- A compass card turns on this piece's point and must find north with next to no friction.
- Datum: the point, measuring downward.
- The card rests on it through a sapphire V of 110° with a seat radius of 0.1 mm. About 5 mN of weight remains in the oil.
- The card's hub surrounds it with a bore that is 1.6 mm wide at 1.86 mm down. The hub ends 2.2 mm down, and tilts 10° every way.
- A polycarbonate post, 3.1 mm across, holds the lower end. The post's top is 4.9 mm down, and there is 3.0 mm of plastic below that.
- The point's height must come out right without adjustment.
- The shop can't grind below 0.6 mm.
- 100,000 a year, sealed in silicone oil.

A fine point under a sapphire must be hard, so I use stainless 420, ground from wire and hardened to 54 HRC. The point is too fine for the grinder and is polished to a radius of about 0.05 mm. Its 60° cone leaves 25° on each side inside the 110° V, well over the 10° of tilt.

The pin is 7.4 mm long, with 2.5 mm of its 1.1 mm shank in the post. Carried up into the hub at that thickness, the shank would touch the bore at about 7.5° of tilt. So the top 3 mm is necked to 0.6 mm, which allows over 14°.

The neck begins at a conical shoulder. That shoulder seats in the mould when the post is formed round the shank, and so sets the height of the point. The foot has a 0.15 mm chamfer.

The model, in FreeCAD:

```python
"""Pivot. It is drawn upward from its foot at z = 0; the point, the brief's datum, is at z = 7.4."""

from math import radians, tan
import FreeCAD as App
import Part
from FreeCAD import Vector

PIN_CHAMFER = 0.15
PIVOT_D = 1.1
PIVOT_L = 7.4
STEM_D = 0.6
STEM_L = 3
POINT_ANGLE = 60
POINT_R = 0.05


def pivot_section():
    """Half section: shank, shoulder, stem and point. The shoulder seats in the post's mould and sets the point's height."""
    r, stem, slope = PIVOT_D / 2, STEM_D / 2, tan(radians(POINT_ANGLE / 2))
    neck, point = PIVOT_L - STEM_L, (stem - POINT_R) / slope + POINT_R
    return [(0, 0), (r - PIN_CHAMFER, 0), (r, PIN_CHAMFER), (r, neck - (r - stem) / slope), (stem, neck),
            (stem, PIVOT_L - point), (POINT_R, PIVOT_L - POINT_R), (0, PIVOT_L)]


# the point's polished radius is drawn as a small cone
points = [Vector(x, 0, z) for x, z in pivot_section()]
section = Part.Face(Part.makePolygon(points + points[:1]))
result = section.revolve(Vector(0, 0, 0), Vector(0, 0, 1), 360)
Part.show(result)
```
